- Job: cover the pocket between a vehicle's stern wall and its tow plate from above, so that stones and mud don't drop in behind the tow ball's bolts.
- Datum: stern wall's outer face (distances aft of it) and the tow plate's top edge (heights).
- The tow plate stands from 61 to 73 mm aft and is 12 mm thick.
- Two upright steel plates flank the pocket, inner faces 172 mm apart, and reach 73 mm aft.
- A camera's underside is 210 mm above the tow plate.
- The bolts' nuts are reached from below, so the pocket stays open there.
- People will step on it: allow 1 kN in the middle.
- Painted steel surroundings, outdoors. 30 a year.

A single 3 mm S235 sheet, laser cut and folded once, makes both roof and front. The top runs 70 mm aft from the wall at 52 mm above the tow plate, and the lip drops from there to the plate's top edge. It is 172 mm wide and fits between the uprights, where it is welded to them and to the wall.

The lip is what carries a boot. A flat strip 70 × 3 mm, resting on the uprights alone, would see 43 N m over 105 mm³, about 410 MPa, and bend for good. With the 52 mm lip the section modulus is about 2,200 mm³ and the stress about 20 MPa.

Nothing closes the underside, so a spanner still reaches the nuts.

The part in CadQuery (millimetres):

```python
"""Stern step. It roofs the tow plate, between the uprights.

X forward, z up, from the vehicle's origin: the stern wall's outer face is x = -722, and the tow plate's top edge z = 345.
"""

import cadquery as cq

THIN_T = 3
BOX_REAR = -722
STEP_Z = 397
BEND_R = {2: 2.5, 3: 4, 4: 5}  # inside radius for each thickness
UPRIGHT_W = 86
TOW_X = -795
TOW_Z = 300
TOW_HIGH = 90

face = TOW_X + THIN_T
bottom = TOW_Z + TOW_HIGH / 2
bend = BEND_R[THIN_T] + THIN_T  # outside radius

step = (
    cq.Workplane("XZ")
    .moveTo(BOX_REAR, STEP_Z)
    .hLineTo(face + bend)
    .tangentArcPoint((face, STEP_Z - bend), relative=False)
    .vLineTo(bottom)
    .hLineTo(face + THIN_T)
    .vLineTo(STEP_Z - bend)
    .tangentArcPoint((face + bend, STEP_Z - THIN_T), relative=False)
    .hLineTo(BOX_REAR)
    .close()
    .extrude(UPRIGHT_W, both=True)
)

result = step
```
